Where a parcel conveyor's level belt drops onto its incline, the belt runs in a Z round two pulleys, and this part holds their bearings on the gearmotor's side, each taking up to 3.5 kN at a restart. From the incline's foot toward the loading end, and up from the floor, the pulleys' axes lie at (390, 1168) and (473, 1047) mm, with M12 bearing bolts 65 either side of each, and their 60 locking rings must draw out sideways; snubs' M12 screws sit at (613, 973) and (800, 1109), the second shifting 12 along; two M10 bolts of the incline's bed swing about the lower pulley at radii of 235 and 423, for slopes of 6 to 15°. Level beds topped at 1,219 take M10 bolts at 560, 1,325, 1,505 and 1,705, 28 and 70 down, a support meets it at (1400, 900), cross ties bolt under it with M10 at -35 and 1,150, an emergency stop sits at (980, 1040) on two M4 screws 54 apart with its M16 gland between them, guards screw on, and 300 are needed a year.

The belt stays in its Z only if both pulleys and both snubs keep their places, so one plate carries all four. It is 6 mm S235, laser-cut, with a single inward fold at the bottom that rests on the support. It is tapped for the guards' screws and powder-coated.

- **Slope:** the incline's two bolts pass through arc slots centred on the lower pulley, each sweeping 9°. The bed swings about that pulley, so its distance from the pulley stays the same at every slope and one plate serves them all.
- **Pulley holes:** 64 across lets the 60 locking rings out with 2 all round. After them the shaft can be drawn, without taking the frame apart.
- **Tracking:** the high snub's screw has a slot with 12 of travel; the low one has a round hole.
- **Length:** 1,960, which runs on past the level joint and takes the next bed's bolts, so this plate is also the splice.
- **Lifting:** two 22 holes take hoist rings.

CAD program (OpenSCAD, mm):

```openscad
// Near hitch plate.

$fn = 96;
eps = 0.1;

M5 = 5;
M6 = 6;
CLEAR = [[4, 4.5], [5, 5.5], [6, 6.6], [8, 9], [10, 11], [12, 13.5], [16, 17.5]];
OVAL_BOLTS = 130;
SLOPE = 9.2;
FOOT_HEIGHT = 1067;  // bed top where the incline's length is counted from
ENTRY_HEIGHT = 1219;
ENTRY_L = 2286;
// where each level section starts, toward the tail
HITCH_BED_Y = 480;
ENTRY_Y = 1400;
BED_X = 470;
ROWS = [-28, -70];  // bolt rows in the bed's side
SPLICE_BOLTS = [56, 105];  // from a bed's end
// bolts of a head plate in a bottom flange
SEAT_X = 443;
SEAT_Y = 76;
ENTRY_BOLTS = [305, ENTRY_L / 2];
WALL_T = 2.5;
WALL_X = BED_X + WALL_T;
CHEEK_L = 380;
STANCHION_BOLTS = CHEEK_L - ENTRY_BOLTS[0];
BELT_T = 5;
PULLEY_R = 50.8;
LOCK_D = 60;
LOCK_HOLE = LOCK_D + 4;  // a hitch pulley's rings are undone and drawn through the plate, then its shaft
TRACKING = 12;  // travel of the high snub's screw in its slot
FLANGE_X = 420;
PLATE_T = 6;
PLATE_R = 8;
PLATE_TOP = -5;
PLATE_X = WALL_X + PLATE_T;
PIVOT_GUARD_SCREWS = [[24, -128], [360, -128]];
HITCH_Y = [-60, 1900];
HITCH_Z = [900, ENTRY_HEIGHT + PLATE_TOP];
UPPER_PULLEY = [390, ENTRY_HEIGHT - PULLEY_R];
LOWER_PULLEY_S = -470;
LOW_SNUB_SN = [-620, 5];
HIGH_SNUB = [800, ENTRY_HEIGHT - 110];
CLAMP_BOLTS = [[-60, -50], [-260, -50]];
SLOPE_RANGE = [6, 15];
HITCH_BED_BOLTS = [80, ENTRY_Y - HITCH_BED_Y - STANCHION_BOLTS];
// for hoist rings
SLING_HOLES = [[100, 1175], [1600, 1080]];
SLING_D = 22;
HITCH_SEAT = 1400;
HITCH_TIES = [-35, 1150];
HITCH_FLOOR_SCREWS = [180, 780];
HITCH_GUARD_AT = [340, 1015];
HITCH_GUARD_SCREWS = [706, 164];
HITCH_FILLER_SCREW_S = -268;
HITCH_FILLER_SCREWS = 46;
STOP_SCREWS = 54;
STOP_GLAND = 16;
MOTOR_STOP = [980, 1040];  // on the near hitch plate, in sight of gearmotor and take-up
BRIDGE_W = 10;  // between the two holes of a cable tie
MOTOR_STOP_BRIDGES = [for (y = [1280, 1120]) [y, 980]];

function clear(m) = lookup(m, CLEAR);

// The machine's y and z of a point s up the incline and n above its bed.
function on_incline(s, n) = [
    -s * cos(SLOPE) + n * sin(SLOPE),
    FOOT_HEIGHT + s * sin(SLOPE) + n * cos(SLOPE)
];

function pairs(places) = [for (y = places, z = ROWS) [y, z]];

function either_side(d) = d == 0 ? [0] : [-d / 2, d / 2];

function grid(centre, du, dv) =
    [for (u = either_side(du), v = either_side(dv)) centre + [u, v]];

function arc(centre, r, from, to, steps = 24) =
    [for (i = [0 : steps]) let (a = from + (to - from) * i / steps)
        centre + r * [cos(a), sin(a)]];

LOWER_PULLEY = on_incline(LOWER_PULLEY_S, PULLEY_R + BELT_T);
LOW_SNUB = on_incline(LOW_SNUB_SN[0], LOW_SNUB_SN[1]);

HITCH_BOLTS = [for (p = pairs(HITCH_BED_BOLTS)) [HITCH_BED_Y, ENTRY_HEIGHT] + p];
HITCH_GUARD_HOLES = grid(HITCH_GUARD_AT, HITCH_GUARD_SCREWS[0], HITCH_GUARD_SCREWS[1]);
HITCH_FILLER_EYES = grid([HITCH_FILLER_SCREW_S, 0], 0, HITCH_FILLER_SCREWS);
HITCH_FILLER_HOLES = [for (e = HITCH_FILLER_EYES) on_incline(e[0], PULLEY_R + BELT_T + e[1])];
HITCH_SPLICE_BOLTS = pairs([SPLICE_BOLTS[1], ENTRY_BOLTS[0]]);

// Round holes, or slots in which a bolt has that travel.
module holes(points, d, travel = 0) {
    for (p = points)
        translate(p)
            hull()
                for (u = either_side(travel))
                    translate([u, 0]) circle(d = d);
}

module arc_slot(centre, radius, start, sweep, d) {
    end = start + sweep;
    steps = 16;
    translate(centre)
        polygon([
            each arc(radius * [cos(end), sin(end)], d / 2, end, end + 180, 48),
            for (i = [1 : steps - 1]) let (a = end - sweep * i / steps)
                (radius - d / 2) * [cos(a), sin(a)],
            each arc(radius * [cos(start), sin(start)], d / 2, start + 180, start + 360, 48),
            for (i = [1 : steps - 1]) let (a = start + sweep * i / steps)
                (radius + d / 2) * [cos(a), sin(a)]
        ]);
}

// Cuts a sketch in y and z through the upright plate.
module through_wall() {
    translate([WALL_X - eps, 0, 0])
        rotate([90, 0, 90])
            linear_extrude(PLATE_T + 2 * eps) children();
}

// Cuts a sketch in x and y through the bottom flange.
module through_flange() {
    translate([0, 0, HITCH_Z[0] - eps])
        linear_extrude(PLATE_T + 2 * eps) children();
}

// The upright plate and its bottom flange, folded from one sheet.
module folded_plate() {
    bend = [WALL_X - PLATE_R, HITCH_Z[0] + PLATE_T + PLATE_R];
    translate([0, HITCH_Y[1], 0])
        rotate([90, 0, 0])
            linear_extrude(HITCH_Y[1] - HITCH_Y[0])
                polygon([
                    [FLANGE_X, HITCH_Z[0]],
                    each arc(bend, PLATE_R + PLATE_T, -90, 0),
                    [PLATE_X, HITCH_Z[1]],
                    [WALL_X, HITCH_Z[1]],
                    each arc(bend, PLATE_R, 0, -90),
                    [FLANGE_X, HITCH_Z[0] + PLATE_T]
                ]);
}

module seat_holes(places, ties = []) {
    holes([
        for (p = places, d = [-SEAT_Y, SEAT_Y]) [SEAT_X, p + d],
        for (y = ties) [SEAT_X, y]
    ], clear(10));
}

module bridges(places) {
    for (place = places)
        holes(grid(place, 0, BRIDGE_W), clear(4));
}

// For a stop station's rear gland and its screws.
module stop_holes(at) {
    holes([at], clear(STOP_GLAND));
    holes(grid(at, STOP_SCREWS, 0), clear(4));
}

// Children are the plate's own cuts, in y and z.
module hitch_plate() {
    splice = [for (p = HITCH_SPLICE_BOLTS) [ENTRY_Y, ENTRY_HEIGHT] + p];
    least = SLOPE_RANGE[0];
    most = SLOPE_RANGE[1];

    difference() {
        folded_plate();

        through_wall() {
            holes([UPPER_PULLEY, LOWER_PULLEY], LOCK_HOLE);
            holes([
                each grid(UPPER_PULLEY, OVAL_BOLTS, 0),
                each grid(LOWER_PULLEY, OVAL_BOLTS, 0),
                LOW_SNUB
            ], clear(12));  // UCFL207
            holes([HIGH_SNUB], clear(12), TRACKING);
            holes(concat(HITCH_BOLTS, splice), clear(10));
            holes([
                each HITCH_GUARD_HOLES,
                each HITCH_FILLER_HOLES,
                on_incline(PIVOT_GUARD_SCREWS[0][0], PIVOT_GUARD_SCREWS[0][1])
            ], M6);
            // one plate serves every slope, set about the lower pulley; legs and the hitch's walls and guards are cut for the slope ordered
            for (p = CLAMP_BOLTS) {
                arm = on_incline(p[0], p[1]) - LOWER_PULLEY;
                arc_slot(LOWER_PULLEY, norm(arm), atan2(arm[1], arm[0]) + SLOPE - most, most - least, clear(10));
            }
            holes(SLING_HOLES, SLING_D);
            children();
        }

        through_flange() {
            seat_holes([HITCH_SEAT], HITCH_TIES);
            holes([for (y = HITCH_FLOOR_SCREWS) [SEAT_X, y]], M5);
        }
    }
}

mirror([1, 0, 0])
    hitch_plate() {
        stop_holes(MOTOR_STOP);
        bridges(MOTOR_STOP_BRIDGES);
    }
```
